- Purpose: close the vacuum end of an alumina tube and seal a live 2.4 mm rod that passes through on the axis.
- Datum: the tube's end face, in mm. "Behind" means towards the air side.
- Tube: 6.0 across for the first 0.45 behind the face, where a ring of 0.35 filler wire lies; then 6.8 across back to 2.1, where an 8.1 shoulder begins. Bore 2.6, chamfered to 3.6 at the face.
- An earthed flange lies 6.2 behind the face and must stay at least 4 away.
- Rod: ferritic stainless, ending 9.7 beyond the face. A push-on contact needs its last 7.
- Load: 31 N along the rod, away from the tube, air pressure included.
- Sealed with silver-copper in vacuum at 820 °C; works from -150 to 450 °C at 5 kV.
- Quantity: 2,000 a year.

Kovar follows alumina closely, so the cap can grip the ceramic from outside without cracking it. It is turned from bar, with the cup and the rod's hole cut in one chucking so that they share an axis.

The cup is 6.9 mm across and 1.6 mm deep. It stands on the tube's end and overlaps the 6.8 mm seat by about 1.05 mm, three times its 0.35 mm wall. The rim stays 4.6 mm from the earthed flange.

The floor is 0.3 mm thick, so it can flex a little. Taken as a strip built in at both edges, 31 N gives 31/(π × 3.2) × 0.925 × 6/0.3² = 190 MPa, against about 340 MPa of yield.

So thin a floor is too short a joint for the rod. A hub 3.2 mm across extends it to 1.4 mm, with a 2.47 mm hole for a 0.035 mm gap all round. The hub leaves 8.3 mm of rod free.

The model, in CadQuery:

```python
"""Cap. Pierced cup that seals the conductor to the insulator.

Built along z from the cup's rim towards the vacuum; the tube's end face is at z = 1.6.
"""

import cadquery as cq

CORNER_R = 0.2  # turned inside corners
EDGE = 0.1  # chamfer inside the cup's rim, leads the tube in
CAP_D = 7.6
CAP_L = 1.9
CUP_D, CUP_L = 6.9, 1.6
HUB_D, HUB_L, HUB_BORE_D = 3.2, 1.1, 2.47


def rim(part, d, z):
    """The circular edge of diameter d at height z."""
    return part.edges("%CIRCLE").filter(
        lambda e: abs(2 * e.radius() - d) + abs(e.Center().z - z) < 1e-4
    )


cap = (
    cq.Workplane("XY")
    .circle(CAP_D / 2)
    .extrude(CAP_L)
    .faces(">Z")
    .workplane()
    .circle(HUB_D / 2)
    .extrude(HUB_L)
    .faces("<Z")
    .workplane()
    .cboreHole(HUB_BORE_D, CUP_D, CUP_L)
)
cap = rim(cap, CUP_D, CUP_L).add(rim(cap, HUB_D, CAP_L)).fillet(CORNER_R)
cap = rim(cap, CUP_D, 0).chamfer(EDGE)

result = cap
```
